We need the collector pipe of a two-stroke twin's exhaust, 200 a year. It gathers gas from both cylinders and takes it back to the silencer under a small helicopter.

Measure from the point where the two header pipes meet. They are aluminium tubes, 22 mm outside and 1.5 mm thick, and come in square from left and right. Each ends 7 mm from the collector's axis. The collector's front end is closed by a 30 mm disc. The silencer's front plate is 3 mm thick, has a 30.3 mm hole, and its rear face is 345 mm behind the meeting point. Inside, the silencer is free for another 380 mm.

All joints must be gas-tight. The silencer has its own hanger further back. Keep the weight down; the pipe hangs in the rotor's downwash.

This is a straight run between fixed joints, so sawn tube does it with no tooling. 6061 welds to the aluminium headers and is light.

The end disc and the silencer's hole set 30 mm outside. A 1.5 mm wall matches the headers for welding and leaves a 27 mm bore. That is 573 mm², practically the same as the two headers' 567 mm², so the pipe behind the joint doesn't throttle the gas.

One 22 mm hole goes straight through both walls for the headers. It lies 22 mm from the front end, so 11 mm of whole tube remains between its edge and the disc's weld.

At 420 mm long, the pipe runs about 53 mm into the silencer. The weld at the silencer's front plate therefore lies on full tube, away from the cut end.

CAD program (build123d, mm):

```python
"""Exhaust pipe. z runs back from the middle of its front end; the headers come in along x and meet at z = 22."""

import math
from collections import namedtuple
from build123d import *

PIPE_D = 30
HEADER_D = 22
EXHAUST_WALL = 1.5
X = Vector(1, 0, 0)
Z = Vector(0, 0, 1)
PITCHES = {2.5: 0.45, 3: 0.5, 4: 0.7, 5: 0.8, 6: 1, 8: 1.25, 10: 1.5, 36: 2}
LEAD_IN = 0.4  # chamfer at the mouth of each seat
Bore = namedtuple("Bore", "kind at along d depth through")


def put(at, z=Z, x=None):
    """A place whose z and x axes point the given ways."""
    return Location(Plane(origin=at, x_dir=x, z_dir=z))


def drilled(at, along, d, depth):
    return Bore("drill", Vector(at), Vector(along), d, depth, True)


def sink(bores):
    """Cuts a table of holes into the piece being built; a blind thread is drilled three pitches deeper."""
    cutters = []
    for b in bores:
        r, mouth = b.d / 2, (b.d / 2 if b.through and b.kind != "seat" else 0.01)
        edge = [(r, -min(mouth, 0.5)), (r, b.depth), (0, b.depth)]
        if b.kind == "seat":
            edge[:1] = [(r + LEAD_IN + mouth, -mouth), (r, LEAD_IN)]
        if b.kind == "tap" and not b.through:
            core, deep = round(b.d - PITCHES[b.d] + 0.01, 1) / 2, b.depth + 3 * PITCHES[b.d]
            edge[2:] = [(core, b.depth), (core, deep), (0, deep + 0.6 * core)]
        if b.kind == "ream" and not b.through:
            edge[2:] = [(0, b.depth + 0.6 * r)]
        section = Face(Wire.make_polygon([(u, 0, v) for u, v in [(0, edge[0][1]), *edge]]))
        cutters.append(put(b.at, b.along) * Solid.revolve(section, 360, Axis.Z))
    if cutters:
        add(cutters, mode=Mode.SUBTRACT)


def broken(profile):
    """A half section (r, z) with its corners broken where a third number gives a chamfer."""
    points = []
    for k, (r, z, *size) in enumerate(profile):
        for u, v, *_ in (profile[k - 1], profile[(k + 1) % len(profile)]) if size else ():
            share = size[0] / math.hypot(u - r, v - z)
            points.append((r + (u - r) * share, z + (v - z) * share))
        points += [] if size else [(r, z)]
    return points


def ring(bore, outside, length, edge=0, start=0):
    corners = [(bore / 2, start), (outside / 2, start), (outside / 2, start + length), (bore / 2, start + length)]
    return [(r, z, edge) if edge and r else (r, z) for r, z in corners]


PIPE_L = 420
EXHAUST_PIPE_HOLES = [drilled((PIPE_D / 2, 0, 22), -X, HEADER_D, PIPE_D)]
profile = ring(PIPE_D - 2 * EXHAUST_WALL, PIPE_D, PIPE_L)
bores = EXHAUST_PIPE_HOLES

with BuildPart() as piece:
    with BuildSketch(Plane.XZ):
        Polygon(*broken(profile), align=None)
    revolve(axis=Axis.Z)
    sink(bores)

result = piece.part
```
